This part is the face of a laboratory balance's control panel: five keys and the surround of the display, wiped daily with water or 70% ethanol.

It lies in a recess 0.3 mm deep in a sloping plastic panel. Take the middle key switch as the origin, with y up the slope. The recess runs from y = -23.3 to about 69 and is up to 177 mm wide, with bowed sides and large front corners.

Five switches stand in a row at 27 mm pitch, in 12 mm holes. Their 3.5 mm plungers end 0.05 mm above the panel's surface, travel 0.25 mm and click at 1.6 N. The screws of their circuit board set its height, by up to 0.4 mm each way. A clear pane of 141 x 44 mm lies under the part, centred at y = 38; an area of 136 x 39 mm must stay visible.

A gloved finger should find each key by touch and work it at under 5 N. We build 3,000 a year.

Separate key caps would leave gaps for liquid, so one polyester film covers the whole recess. PET stands up to ethanol and repeated bending. At 0.3 mm it fills the recess flush.

Each key is embossed hot, 0.5 mm high and 16 mm square at its foot, with flanks sloping at 55 degrees from upright. The shallow slope lets the film stretch without thinning much. The hollow's ceiling lies 0.2 mm above the panel's surface, so 0.15 mm of air remains over the plunger and no switch is held down. Switches, film and panel can together stray by more than that, so the gap is set with the board's screws. A full press moves the key 0.40 mm, and it still stands 0.1 mm proud.

The display opening is cut to 136 x 39 mm. That leaves a 2.5 mm border lying on the clear pane all round, where it can be bonded against liquid. Between the key row and the opening, 10.5 mm of flat film does the same job. The outline stays 0.3 mm inside the recess.

The part in build123d (millimetres):

```python
"""Keypad. The origin lies 69 mm up the slope from the middle key, on the panel's surface; z points out of the panel."""

from build123d import *

KEYPAD_OUTLINE = (-92, -2.5, 82, 87.5, (11, 2.5, -2.5), (32, 2))
FILM_T = 0.3
KEY = 15
KEY_RISE = 0.5
KEY_PITCH = 27
KEY_Y = -69
KEYS = [(k * KEY_PITCH, KEY_Y) for k in range(-2, 3)]
WINDOW = (136, 39)
WINDOW_Y = -31


def outline(sizes, front=0, side=None, rear=None):
    """A plan outline of four bowed sides with round corners, drawn in by so much at front, side and rear."""
    side, rear = (front if v is None else v for v in (side, rear))
    y0, y1, x0, x1, bows, radii = sizes
    a, b = (x0 - side, y0 + front + bows[0]), (x1 - side, y1 - rear - bows[2])
    corners = [(-a[0], a[1]), a, b, (-b[0], b[1])]
    with BuildSketch() as plan:
        with BuildLine():
            for p, q, bow in zip(corners, corners[1:] + corners[:1], (*bows, bows[1])):
                SagittaArc(p, q, -bow) if bow else Line(p, q)
        make_face()
        fillet(plan.vertices().sort_by(Axis.Y)[:2], max(radii[0] - side, 0.8))
        fillet(plan.vertices().sort_by(Axis.Y)[-2:], max(radii[1] - side, 0.8))
    return plan.face()


def embossed_keys(z):
    """The five raised keys on the film's face (z = 0), or their hollows in its back."""
    side = KEY + 1 + z
    return [Pos(*at, z) * extrude(RectangleRounded(side, side, 2), KEY_RISE, taper=55) for at in KEYS]


keys, hollows = embossed_keys(0), embossed_keys(-FILM_T)
with BuildPart() as film:
    extrude(outline(KEYPAD_OUTLINE), FILM_T, dir=(0, 0, -1))
    add(keys)
    add(hollows, mode=Mode.SUBTRACT)
    with BuildSketch():
        with Locations((0, WINDOW_Y)):
            RectangleRounded(*WINDOW, 1.5)
    extrude(amount=-FILM_T, mode=Mode.SUBTRACT)

result = film.part
```
